Inside the plug-in connector of a vacuum hose, a separate pipe must lead the air into the body's inlet duct, clear of the latch outside it. Datum: the connector's lower face, Z up toward the hose.

- Connector cavity: 42.4 mm square at Z 0, narrowing 0.5° a side to a ceiling at Z 87.8 with a 35 mm hole to the hose.
- The duct comes up between cavity and pipe to Z 38.7. Inside it is 37.6 mm square at Z 1 and 37.0 at Z 36, where it flares. It has a 7.2 mm slot centred on X 4, open at the end and reaching down to Z 16.2.
- Foam tape, 2.5 × 12 mm, seals pipe to duct near the bottom.
- One 2.9 × 9.5 mm screw enters from −Y at X 4, Z 19.7, its head seated at Y −22.8.

Suction reaches 20 kPa; the hose's pull goes through the connector. 150,000 a year.

The pipe has to fit a square duct and feed from a round hose, so I mould it in ABS as a square tube with a flange at the hose end.

It is 34 mm square outside at the bottom and widens by 0.5° a side, so its core draws out toward the hose. The gap to the duct is then about 1.7 mm at the tape, which squeezes the 2.5 mm foam by a third. With 2 mm walls the bore is at least 30 mm square, apart from a small pad at the screw.

The 40.6 mm flange fits the top of the cavity and is glued under the ceiling, which closes the joint round the 35 mm hole.

A 6.2 mm boss reaches to the connector's wall for the screw. It runs in the duct's slot, off centre, so the hose plugs in only one way round. The pad behind it, inside the bore, gives the thread more depth.

CAD program (FreeCAD, mm):

```python
"""Hose spigot. Carries the air from the hose into the duct, clear of latch and wires"""

from math import radians, tan

import FreeCAD as App
import Part
from FreeCAD import Vector

WALL = 2.2
AXLE_HEIGHT = 160
DOME_FRONT = 90
DUCT_Z = 34
DUCT_SCREW = 110
SPIGOT_HALF = 17
CONNECTOR_AT = (DUCT_Z, 0, AXLE_HEIGHT + DOME_FRONT + 0.3)
HOSE_SEAT = 90


def rounded_square(half, r, z):
    c = half - r
    base = Vector(0, 0, z)
    edges = []
    for i, (x, y) in enumerate(((1, 0), (0, 1), (-1, 0), (0, -1))):
        u = Vector(x, y, 0)
        v = Vector(-y, x, 0)
        edges.append(Part.makeLine(base + u * half - v * c, base + u * half + v * c))
        edges.append(
            Part.makeCircle(r, base + (u + v) * c, Vector(0, 0, 1), 90 * i, 90 * (i + 1))
        )
    return Part.Wire(edges)


def prism(half, r, z0, z1, draft):
    """A rounded square at z0, narrowing to z1 by the draft."""
    by = abs(z1 - z0) * tan(radians(draft))
    foot = rounded_square(half, r, z0)
    end = rounded_square(half - by, r - by, z1)
    return Part.makeLoft([foot, end], True, True)


def rectangle(x, y, length, width, z):
    """A rectangle centred on x, y."""
    a, b = length / 2, width / 2
    return Part.makePolygon([
        Vector(x - a, y - b, z),
        Vector(x + a, y - b, z),
        Vector(x + a, y + b, z),
        Vector(x - a, y + b, z),
        Vector(x - a, y - b, z),
    ])


def rod(d, y0, y1, draft):
    """Diameter d at y0, narrowing to y1 by the draft, on the hose screw's axis."""
    length = abs(y1 - y0)
    return Part.makeCone(
        d / 2,
        d / 2 - length * tan(radians(draft)),
        length,
        Vector(HOSE_SCREW[0], y0, HOSE_SCREW[2]),
        Vector(0, 1 if y1 > y0 else -1, 0),
    )


def pilot(d, y0, y1):
    """A cored hole for a thread-forming screw."""
    return rod(0.8 * d, y0, y1, 0.5)


HOSE_SCREW = (4, 0, DUCT_SCREW + AXLE_HEIGHT - CONNECTOR_AT[2])  # in the connector's axes


def spigot(grow, z0=1, z1=HOSE_SEAT - WALL):
    return prism(SPIGOT_HALF + grow, 4.2 + grow, z0, z1, -0.5)


top = HOSE_SEAT - WALL
by = 23 * tan(radians(0.5))
rib = Part.makeLoft(
    [
        rectangle(4, -13.7, 6, 3.8, 1),
        rectangle(4, -13.7, 6 - 2 * by, 3.8 - 2 * by, 1 + 23),
    ],
    True,
    True,
)

result = (
    spigot(0)
    .fuse(prism(20.3, 7.2, top, top - 2, 1))
    .cut(spigot(-2))
    .fuse(rib)
    .fuse(rod(6.2, -16, -20.98, 1))
    .cut(pilot(2.9, -21, -12.7))
    .removeSplitter()
)
Part.show(result)
```
